- Links the yaw motor of a drone's camera mount to the roll motor behind the camera.
- Datum: where yaw axis (z) and roll axis (y, rearward) cross.
- Yaw motor: face at z = 84.5, above this part; three M2.5 x 12 screws at 8 mm radius, 4 mm of them in the motor.
- Roll motor: 35 mm across, face at y = 65, ahead of this part; three M2.5 x 12 screws at 12 mm radius, 4 mm in the motor; its lead enters 9.5 mm above the axis.
- Cables come down the yaw motor's hollow shaft and go on through the roll motor's. They must lie inside, and go in from the +x side, which a flat 1 mm cover closes at x = 8, bonded all along its edges and held by two M2 x 5 screws.
- Ahead of y = 45 the camera sweeps a radius of 61 mm round the roll axis. Nothing above z = 87.
- Carries up to 0.5 kg; must not resonate at or below 50 Hz. Rain. 200 a year.

Stiffness is the hard demand, and the cables want a hollow arm anyway. So I mill a channel from solid 6061, 20 mm deep with 1.2 mm walls, and let the cover close it. A closed box of these walls is over a hundred times stiffer in torsion than the open channel. That takes the bond along the cover's edges: with only its two screws, one at each end, the cover would slip on the walls as the arm twists.

Its underside runs at z = 64.5, 3.5 mm outside the camera's sweep, then slants down behind to the roll motor. The top is level with the motor's face, under the limit of 87.

Each end has a pad 8 mm thick, which leaves 4 mm of an M2.5 x 12 for the motor: 24 mm across at the yaw motor, 35 mm at the roll motor. A 6 mm bulkhead closes each end of the channel, with a slot for the cables and an M2 thread for the cover.

I estimate the first mode near 79 Hz, to be tested. The price is five set-ups on the mill, bearable at 200 a year.

The model, in CadQuery:

```python
"""Yaw arm. A channel that its cover closes, so that it is stiff in torsion too. The leads run inside, through a slot in each bulkhead."""

import math
import cadquery as cq

ARM_Z = 378
PLATE_T = 1.5
CLEAR = {2: 2.4, 2.5: 2.9, 3: 3.4, 4: 4.5}  # clearance holes
PITCH = {2: 0.4, 2.5: 0.45, 3: 0.5, 4: 0.7, 6.35: 0.706, 8: 1.25, 12: 1}  # 6.35 is the 1/4-36 of an SMA socket
BRACKET_H = 44
TRAY_T = 1
KEEL_H = 30
TRAY_TOP = -BRACKET_H / 2
TRAY_Z = TRAY_TOP - TRAY_T
BELLY = TRAY_Z - KEEL_H
BELLY_Z = ARM_Z + BELLY - PLATE_T
GIMBAL_Z = 166
CAMERA_Y = -15
MOUNT_POST = 40
DAMPER_H = 16
UPPER_PLATE_Z = BELLY_Z - MOUNT_POST - PLATE_T
LOWER_PLATE_Z = UPPER_PLATE_Z - DAMPER_H - PLATE_T
SERVO_D = 35
SERVO_H = 14
SERVO_BORE = 8
STATOR_SCREW_R = 12
ROTOR_SCREW_R = 8
SERVO_SCREWS, SERVO_LEAD_R, SERVO_LEAD_D = [60, 180, 300], 9.5, 5
STRIP_T = 4
STRIP_PAD = 24
YAW_W, YAW_DEPTH, YAW_R, YAW_WALL, YAW_COVER, YAW_T = 18, 20, 8.5, 1.2, 1, 8  # the arm, a closed box with a pad at each end
YAW_BULKHEAD, YAW_SLOT, YAW_SLOT_FLOOR, YAW_LEADS, YAW_FILLET, YAW_TAP = 6, 6, -4, 14, 3.2, (5, 6.5)
YOKE_BACK = CAMERA_Y + 62
ROLL_FACE = YOKE_BACK + STRIP_T
YAW_BACK, YAW_CORNER = ROLL_FACE + SERVO_H, 20
YAW_FACE = LOWER_PLATE_Z - SERVO_H - GIMBAL_Z
YAW_UNDER, YAW_FRONT, YAW_LOW = YAW_FACE - YAW_DEPTH, 13, SERVO_D / 2 + 1
YAW_PATH = [(YAW_FRONT, YAW_UNDER), (YAW_BACK - YAW_CORNER, YAW_UNDER), (YAW_BACK, YAW_UNDER - YAW_CORNER), (YAW_BACK, YAW_LOW)]
STRIP_WAY = SERVO_BORE + 0.5


def around(radius, angles):
    return [(radius * math.cos(math.radians(a)), radius * math.sin(math.radians(a))) for a in angles]


def outline(points):
    """A polygon with rounded corners; a point's third number is its own radius."""
    corners = [p[:2] for p in points]
    plan = cq.Sketch().polygon([*corners, corners[0]])
    for x, y, radius in points:
        if radius:
            plan = plan.reset().vertices(cq.NearestToPointSelector((x, y, 0))).fillet(radius)
    return plan.reset()


def tapped(d, thread, depth):
    """A blind tapped hole toward -z, with its drill's point."""
    core = d - PITCH[d]
    return (
        cq.Workplane("XZ")
        .polyline([(0, 0), (d / 2, 0), (d / 2, -thread), (core / 2, -thread), (core / 2, -depth), (0, -depth - 0.3 * core)])
        .close()
        .revolve(360, (0, 0), (0, 1))
    )


def strip_section(path, thickness, radius, end_radius=0):
    """A bent strip or a box seen from its side: path is its inner face, and it turns to the right."""
    normals = [cq.Vector(a[1] - b[1], b[0] - a[0]).normalized() for a, b in zip(path, path[1:])]
    outer = [cq.Vector(*p) + (a + b) * (thickness / (1 + a.dot(b))) for p, a, b in zip(path, [normals[0], *normals], [*normals, normals[-1]])]
    bent = [0, *[1] * (len(path) - 2), 0]
    return outline([(*p, k * radius or end_radius) for p, k in zip(path, bent)] + [(p.x, p.y, k * (radius + thickness) or end_radius) for p, k in zip(outer[::-1], bent)])


def motor_holes(plane, screw_r):
    """The cable way and the screw holes of a motor, through a pad."""
    holes = cq.Workplane(plane).circle(STRIP_WAY / 2).pushPoints(around(screw_r, SERVO_SCREWS)).circle(CLEAR[2.5] / 2)
    if screw_r == STATOR_SCREW_R:
        holes = holes.moveTo(SERVO_LEAD_R, 0).circle(SERVO_LEAD_D / 2)
    return holes.extrude(YAW_T)


YAW_MOTOR = cq.Plane((0, 0, YAW_FACE), (1, 0, 0), (0, 0, -1))
ROLL_MOTOR = cq.Plane((0, YAW_BACK + YAW_T, 0), (0, 0, 1), (0, -1, 0))
YAW_LEFT, YAW_RIGHT = -YAW_W / 2, YAW_W / 2 - YAW_COVER
YAW_SCREWS = [(YAW_FRONT + YAW_BULKHEAD / 2, YAW_FACE - YAW_T / 2), (YAW_BACK + YAW_T / 2, YAW_LOW + YAW_BULKHEAD / 2)]
SLOT_L = YAW_BULKHEAD + 2 * YAW_FILLET


def yaw_pocket():
    """The channel from its side."""
    slant = YAW_WALL * math.tan(math.radians(22.5))
    moves = [(YAW_BULKHEAD, YAW_WALL), (slant, YAW_WALL), (YAW_WALL, slant), (YAW_WALL, YAW_BULKHEAD)]
    return strip_section([(y + a, z + b) for (y, z), (a, b) in zip(YAW_PATH, moves)], YAW_DEPTH - 2 * YAW_WALL, YAW_R + YAW_WALL, YAW_FILLET + 1)


def yaw_pad(d, reach):
    return (
        cq.Sketch()
        .circle(d / 2)
        .push([((YAW_LEFT + YAW_RIGHT) / 2, reach / 2)])
        .rect(YAW_RIGHT - YAW_LEFT, reach)
        .reset()
        .clean()
        .vertices(cq.selectors.BoxSelector((-d, 1, -1), (d, d / 2, 1)))
        .fillet(YAW_FILLET)
        .reset()
    )


yaw_end = cq.Workplane("XY", origin=(0, 0, YAW_FACE)).placeSketch(yaw_pad(STRIP_PAD, YAW_FRONT)).extrude(-YAW_T)
roll_end = cq.Workplane("XZ", origin=(0, YAW_BACK, 0)).placeSketch(yaw_pad(SERVO_D, YAW_LOW)).extrude(-YAW_T)
pocket = cq.Workplane("YZ", origin=(YAW_LEFT + YAW_WALL, 0, 0)).placeSketch(yaw_pocket()).extrude(YAW_W)
slots = (
    cq.Workplane("YZ", origin=(YAW_SLOT_FLOOR, 0, 0))
    .moveTo(YAW_SCREWS[0][0], YAW_FACE - YAW_LEADS)
    .rect(SLOT_L, YAW_SLOT)
    .moveTo(YAW_BACK + YAW_LEADS, YAW_SCREWS[1][1])
    .rect(YAW_SLOT, SLOT_L)
    .extrude(YAW_W)
)

arm = (
    cq.Workplane("YZ", origin=(YAW_LEFT, 0, 0))
    .placeSketch(strip_section(YAW_PATH, YAW_DEPTH, YAW_R))
    .extrude(YAW_RIGHT - YAW_LEFT)
    .union(yaw_end)
    .union(roll_end)
    .edges("|X")
    .edges(cq.NearestToPointSelector((0, YAW_FRONT, YAW_FACE - YAW_T)))
    .fillet(YAW_FILLET)
    .cut(pocket)
    .cut(slots)
    .cut(motor_holes(YAW_MOTOR, ROTOR_SCREW_R))
    .cut(motor_holes(ROLL_MOTOR, STATOR_SCREW_R))
)
screw_hole = tapped(2, *YAW_TAP).rotate((0, 0, 0), (0, 1, 0), 90)
for y, z in YAW_SCREWS:
    arm = arm.cut(screw_hole.translate((YAW_RIGHT, y, z)))

result = arm
```
